Four mains wires of 0.5 to 2.5 mm², 4.1 mm over insulation, enter an energy meter through this block, which holds screw clamps 7.5 mm apart (below, mm from the board's face and the screws' row). Each clamp has a cage 6 x 4.9 x 8.1 high that rises 2.65, a 2.8 wide tab under its front; a bar 3 x 1.2, underside at 5, with a 1.6 wide tail soldered 3.7 behind the row; and an M2.5 screw, its 4.5 head from 12.7 to 14.5, turned at 0.4 N·m. The 1.6 thick board ends 0.5 before the row and is slotted 1.5 wide between poles; the case has a front opening 30.4 x 8.1, outer face 5.5 and inner face 3.7 before the row, a roof at 16.9 and a 1.1 x 2.6 rib per screw, 3.9 behind the row, down to 12.7; 400 V, 73 °C, 100,000 a year.

Four live clamps at 7.5 mm pitch need insulation between them and something to hold them against the screwdriver. I mould one block in PA6 V0, which is flame-retardant and tough enough for the bars' tails to be pressed in 0.08 mm tight.

Each clamp enters its pocket from the rear. The pocket is 6.3 mm wide at its front end, so the 6 mm cage can rise but not turn with the screw. The screw's 4.5 mm head lies under a 3.7 mm hole and can't be backed out. Floor and roof are one moulding, so a screw turned back to its stop loads neither the board nor the case. 

Fins 1.1 mm thick pass through the board's slots and stand 1.6 mm out behind it. The surface path between two poles must go round them, which adds 3.2 mm.

Funnels of 5.5 x 6 mm take the insulation and lead the strands into the cage.

The model, in FreeCAD:

```python
"""Terminal body. Floor and roof are one moulding, so that a screw that is backed off to its stop loads nothing else."""

import math
import FreeCAD as App
import Part
from FreeCAD import Vector

HEIGHT = 90
DRAFT = 0.5  # degrees by which a block's walls lean in from its start
LOWER_SHOULDER = 29.5
WALL = 1.8
PLAY = 0.1
POLE_PITCH = 7.5
POLE_Y = -39.5
CAGE_W = 6
CAGE_H = 8.1
CAGE_T = 1
OPENING = 2.8
STROKE = 2.65
GUARD_W = 2.8
BAR_W = 3
BAR_T = 1.2
BAR_Y = 3.7
BAR_TIP = -1.5
TAIL_W = 1.6
TAIL_FIT = 0.08
SCREW_L = 6.5
HEAD_D = 4.5
HEAD_H = 1.8
HEAD_STOP = (1.1, 2.6)
STOP_PLAY = 0.35
BODY_FLOOR, BODY_REAR, FIN_T, FIN_H, ENTRIES = 1.2, 7, 1.1, 3.2, (30, 8)
FUNNEL = [(-5.5, 5.5, 0.9, 6.9), (-3.2, 4.5, 1.5, 6.3), (-2.5, 3.6, 2, 5.8)]  # y, width, floor and roof, for insulation to 4.1 across
BOARD_T = 1.6
METERING_Z = 9.2
METERING_Y = (-40, 42.9)
SLOPE = math.tan(math.radians(DRAFT))
INNER_Y = HEIGHT / 2 - WALL
METERING_TOP = METERING_Z + BOARD_T
BAR_TOP = BODY_FLOOR + CAGE_T + OPENING + BAR_T
POCKET_Y = FUNNEL[-1][0]
STOP_Y = HEAD_D / 2 + STOP_PLAY + HEAD_STOP[1] / 2
POLES = [(k - 1.5) * POLE_PITCH for k in range(4)]


def outline(points):
    """A closed wire through the points."""
    return Part.makePolygon(points + points[:1])


def drafted(width, height, at, start, end):
    """A block that is width x height at z = start and leans in toward z = end."""
    depth = abs(end - start)
    x, y, lean = width / 2, height / 2, SLOPE * depth
    # a wedge tapers along y, so it is turned to stand along z
    block = Part.makeWedge(-x, 0, -y, -y + lean, -x + lean, x, depth, y, y - lean, x - lean)
    block.rotate(Vector(0, 0, 0), Vector(1, 0, 0), 90 if end > start else -90)
    block.translate(Vector(at[0], at[1], start))
    return block


def terminal_pocket():
    """The room for one pole's cage and screw, open to the rear."""
    gap, cage_top = 0.15 + SLOPE * (BODY_REAR - POCKET_Y), BODY_FLOOR + CAGE_H + STROKE + PLAY
    blocks = []
    for width, top in ((CAGE_W, cage_top), (HEAD_D, BAR_TOP + SCREW_L + HEAD_H + PLAY)):
        low, high = BODY_FLOOR - gap + 0.15, top + gap
        block = drafted(width + 2 * gap, high - low, (0, (low + high) / 2), -BODY_REAR, -POCKET_Y)
        blocks.append(block.rotated(Vector(0, 0, 0), Vector(1, 0, 0), 90))
    return blocks[0].fuse(blocks[1]).removeSplitter()


def wire_entry():
    """The funnel that takes the wire's insulation and leads its core into the cage."""
    sections = []
    for y, width, low, high in FUNNEL:
        x = width / 2
        sections.append(outline([Vector(-x, y, low), Vector(x, y, low), Vector(x, y, high), Vector(-x, y, high)]))
    return Part.makeLoft(sections, True, True)


def floor_slots():
    """For the cage's guard, and for the bar's tail, which is pressed in from the rear past two nibs."""
    side, seat = (TAIL_W - TAIL_FIT) / 2, BAR_Y + BAR_T / 2
    half = [(side, seat - BAR_T), (side, seat), (side - PLAY, seat), (side + 2 * PLAY, BODY_REAR)]
    points = half + [(-x, y) for x, y in reversed(half)]
    tail = Part.Face(outline([Vector(x, y, 0) for x, y in points])).extrude(Vector(0, 0, BODY_FLOOR + PLAY))
    guard_w = GUARD_W + 0.6
    guard = Part.makeBox(guard_w, METERING_Y[0] - POLE_Y - POCKET_Y, BODY_FLOOR + PLAY, Vector(-guard_w / 2, POCKET_Y, 0))
    return tail.fuse(guard)


def screw_hole(top):
    """The screwdriver's way from the roof down to the bar."""
    radius = HEAD_D / 2 - 0.4
    # slot for the housing's rib
    x, y = HEAD_STOP[0] / 2 + STOP_PLAY, STOP_Y + HEAD_STOP[1] / 2 + STOP_PLAY
    meet = math.sqrt(radius**2 - x**2)
    right, left = Vector(x, meet, BAR_TOP), Vector(-x, meet, BAR_TOP)
    arc = Part.Arc(left, Vector(0, -radius, BAR_TOP), right).toShape()
    slot = Part.makePolygon([right, Vector(x, y, BAR_TOP), Vector(-x, y, BAR_TOP), left])
    return Part.Face(Part.Wire([arc] + slot.Edges)).extrude(Vector(0, 0, top - BAR_TOP))


face, front, top = -HEIGHT / 2 - POLE_Y + PLAY, -INNER_Y - POLE_Y + PLAY, LOWER_SHOULDER - WALL - METERING_TOP - 2 * PLAY
width, length, middle = 3 * POLE_PITCH + CAGE_W + 2.6, BODY_REAR - front, (BODY_REAR + front) / 2
body = drafted(width, length, (0, middle), 0, top)
entries = drafted(ENTRIES[0], POCKET_Y - face, (0, (POCKET_Y + face) / 2), 0, ENTRIES[1])
# an apron before the board's edge and fins through its slots lengthen the creepage
apron = drafted(width, POCKET_Y - front, (0, (POCKET_Y + front) / 2), 0, -FIN_H)
fins = [drafted(FIN_T, length, (x, middle), 0, -FIN_H) for x in (-POLE_PITCH, 0, POLE_PITCH)]
body = body.multiFuse([entries, apron] + fins).removeSplitter()

for tool in (terminal_pocket(), wire_entry(), floor_slots(), screw_hole(top)):
    body = body.cut([tool.translated(Vector(x, 0, 0)) for x in POLES])
body = body.removeSplitter()

# lips carry the funnels' roofs on into the cages, down to the bars
profile = [(POCKET_Y, FUNNEL[-1][3]), (BAR_TIP - PLAY, BAR_TOP - BAR_T), (BAR_TIP - PLAY, BAR_TOP + 0.6), (POCKET_Y, BAR_TOP + 0.6)]
lip = Part.Face(outline([Vector(-BAR_W / 2, y, z) for y, z in profile])).extrude(Vector(BAR_W, 0, 0))
body = body.multiFuse([lip.translated(Vector(x, 0, 0)) for x in POLES]).removeSplitter()

result = body
Part.show(result)
```
